On a monitor arm the screen's plate turns between landscape and portrait on this pivot and must stay where it is left. The stack on the tilt bracket's front face is: fibre washer 1 mm, steel washer 2.5 mm, plate 2 mm, hardened washer 1 mm, and two disc springs, 10.2 x 20 mm, each to be held at 1.3 mm, where they press with 1150 N. The plate's bore is 10.2 mm. The bracket is 2.5 mm thick with an 8.1 mm hole, and 3 mm behind it a barrel turns past. The screen's back lies flat on the plate's rim, 11.5 mm ahead of the bracket, and weighs up to 132 N with its margin. It is never taken apart; 60,000 a year.

Never taken apart means a rivet, and a shoulder on it can set the springs. The 10 mm shank is 9.1 mm long, the height of the whole stack with the springs at 1.3 mm each. It seats on the bracket's face, so spinning the tail tight does not change the 1150 N. That should hold the plate with about 4 N m, to be tested.

The head, 20 mm across, covers the springs and is only 2 mm high, so it ends 11.1 mm ahead of the bracket, 0.4 mm short of the screen's back.

An 8 mm tail passes through the bracket and is spun over to a head 11 mm wide and 1.2 mm high, which clears the barrel by 1.8 mm. The screen's weight acts at its centre of gravity, taken as 50 mm ahead of its back. If the tail alone bore it, it would be bent with 132 x 61.5 = 8100 N mm, or 160 MPa, and the springs' pull adds 23 MPa. Cold-drawn C10C yields at about 300 MPa, so the tail is strong enough. C10C is chosen because the tail must flow without cracking. The rivet is cold headed and zinc-plated before it is set.

CAD program (OpenSCAD, mm):

```openscad
/* Plate rivet. It is spun tight on the bracket. The length of its shoulder sets the two disc springs to 1150 N, which hold the plate with about 4 Nm.
z = 0 is the underside of its head, and z runs back toward the bracket, whose front face is at z = 9.1. */

$fn = 96;

BRACKET_T = 2.5;
PLATE_T = 2;
// shank and tail
RIVET_D = 10;
RIVET_HEAD = [20, 2];
RIVET_TAIL_D = 8;
RIVET_TAIL = [11, 1.2];
THRUST_WASHER = [10.5, 22, 1];
LARGE_WASHER = [10.5, 30, 2.5];
PLATE_WASHER = [10.2, 20, 1];
PLATE_SPRING = [10.2, 20, 1.1, 1.55, 1.3];  // DIN 2093
PLATE_Z = THRUST_WASHER[2] + LARGE_WASHER[2];
PLATE_SPRING_Z = PLATE_Z + PLATE_T + PLATE_WASHER[2] + PLATE_SPRING[4];
RIVET_GRIP = PLATE_SPRING_Z + PLATE_SPRING[4];

// A quarter circle of radius r about c, counterclockwise from angle a.
function arc(c, r, a) =
    let (n = $fn / 4)
    [for (i = [0 : n]) c + r * [cos(a + 90 * i / n), sin(a + 90 * i / n)]];

// Adds a shank d that is upset into a head after length.
function staked(body, d, head, length) =
    let (
        z = body[len(body) - 1][1],
        top = z + length + head[1],
        r = head[1] / 2
    )
    concat(
        body,
        [[d / 2, z], [d / 2, z + length], [head[0] / 2, z + length]],
        arc([head[0] / 2 - r, top - r], r, 0),
        [[0, top]]
    );

// A pin's head, which lies below z = 0.
function headed(head) =
    let (r = min(head[1] / 2, 1), r_top = 0.3)
    concat(
        [[0, -head[1]]],
        arc([head[0] / 2 - r, r - head[1]], r, -90),
        arc([head[0] / 2 - r_top, -r_top], r_top, 0)
    );

part = concat(headed(RIVET_HEAD), [[RIVET_D / 2, 0], [RIVET_D / 2, RIVET_GRIP]]);

rotate_extrude()
    polygon(staked(part, RIVET_TAIL_D, RIVET_TAIL, BRACKET_T));
```
